A child has to join two stripped leads, each with a core about 0.4 mm thick, without tools or solder, and be able to undo the joint. The terminal stands in a hole of a plastic lid: 5.0 mm across at the top, narrowing to 4.9 mm at its lower end, 5 mm down. There is free space above and below. It must be fitted by hand from above, stay in when a lead is tugged, grip each core with at least 3 N and carry 0.79 A. Use is indoors. Each toy has three, so 180,000 are needed a year.

A close-wound spring is clamp and conductor in one. Bending it aside opens its coils, the bare cores go in, and letting go pinches them.

I use 0.6 mm spring steel wire, wound coil on coil. Above the lid are 15 turns of 5.4 mm outside diameter, enough for two leads at different heights. A core sits on one side and spreads the one turn there at its rim, where the rate is d⁴ / (D³ · (12/G + 8/E)) = 0.6⁴ / (4.8³ × (12/80,000 + 8/206,000)), or 6.2 N/mm. Over 0.4 mm that is 2.5 N, short of the 3 N needed. The coils must therefore be wound with 2 N of initial tension. Along the axis a turn's rate is G·d⁴ / (8·D³), or 11.7 N/mm, so this tension counts as another 0.17 mm of spread, and the grip becomes 6.2 × 0.57, or 3.5 N.

The waist holds the terminal: eight turns of 5.0 mm fill the hole and fit tightly toward its lower end. One turn of 5.2 mm follows below. The child twists the spring in until that turn lies under the lid, and the wider coils rest on top.

Nickel, 5 µm thick, keeps the contact clean. The wire is plated before winding, because a bath hardly reaches between closed coils, where the cores are pinched. The pitch of 0.61 mm allows for it.

The part in FreeCAD (millimetres):

```python
"""Spring terminal."""

import FreeCAD as App
import Part
from FreeCAD import Vector

TERMINAL_WIRE = 0.6
TERMINAL_COILS = [(5.2, 1), (5, 8), (5.4, 15)]  # outer diameter and turns: under the lid, in its hole, above it
TERMINAL_NICKEL = 0.005
TERMINAL_PITCH = TERMINAL_WIRE + 2 * TERMINAL_NICKEL  # coil on coil; the wire is drawn without its plating


def terminal_turns():
    """The radius of each half turn; a half turn of the mean radius leads from one run of coils to the next."""
    radii = []
    for d, turns in TERMINAL_COILS:
        r = (d - TERMINAL_WIRE) / 2
        radii += [(last + r) / 2 for last in radii[-1:]] + [r] * round(2 * turns)
    return radii


radii = terminal_turns()
wire = []
end = Vector(radii[0], 0, 0)
for k, r in enumerate(radii):
    way = (-1) ** k
    chord = Vector(-2 * way * r, 0, TERMINAL_PITCH / 2)
    middle = end + chord * 0.5 + Vector(0, way * chord.Length / 2, 0)
    wire.append(Part.Arc(end, middle, end + chord).toShape())
    end = end + chord

profile = Part.Wire([Part.makeCircle(TERMINAL_WIRE / 2, Vector(radii[0], 0, 0), Vector(0, 1, 0))])
result = Part.Wire(wire).makePipeShell([profile], True, False)
Part.show(result)
```
